A roller screw's nut sits in a steel housing on the end of an actuator's rod. In pull, up to 7,562 N drives the nut rearward out of that housing; this part holds it in.

The nut's rear face is the datum. The nut is 35 mm outside, and only its outer ring, from 28 mm outwards, may be touched: inside that are rollers in a carrier. Behind the nut the housing has an M37 x 1 internal thread, 6 mm long, and ends there. Nothing may stand out behind it, as the rotor's hub comes close at the end of travel. The 15 mm screw turns through the middle. Tightening is from the rear, to 70 N m. Greased surroundings, 400 pieces a year.

An externally threaded ring fits the space and loads the nut evenly. It is turned from C45 bar, 6 mm long, so it ends flush with the housing.

With 0.7 mm chamfers at both ends, 4.6 mm of thread carries the load: 7,562 / (π x 37 x 4.6 / 2) = 28 MPa in shear, low for C45. The nut bears on the ring close to its thread, so there is little bending.

The 18 mm bore leaves 1.5 mm round the turning screw.

There is no room for a hexagon, so four 3 mm holes take a pin spanner. On a 12 mm radius they lie wholly inside the nut's 28 mm ring, and the bearing face stays unbroken. They go straight through and are drilled in a jig.

The part in CadQuery (millimetres):

```python
"""Nut cap."""

import cadquery as cq

SMALL_EDGE = 0.3
CAP_THREAD, CAP_L, CAP_BORE = 37, 6, 18
CAP_PIN_R, CAP_PIN_D = 12, 3

cap = (
    cq.Workplane("XY")
    .circle(CAP_THREAD / 2)
    .extrude(-CAP_L)
    .edges("%CIRCLE")
    .chamfer(0.7)
)
cap = (
    cap.faces(">Z")
    .workplane(origin=(0, 0, 0))
    .hole(CAP_BORE)
    .edges(cq.selectors.RadiusNthSelector(0))
    .chamfer(SMALL_EDGE)
)
cap = (
    cap.faces(">Z")
    .workplane(origin=(0, 0, 0))
    .polarArray(CAP_PIN_R, 0, 360, 4)  # for a pin spanner
    .hole(CAP_PIN_D)
)

result = cap
```
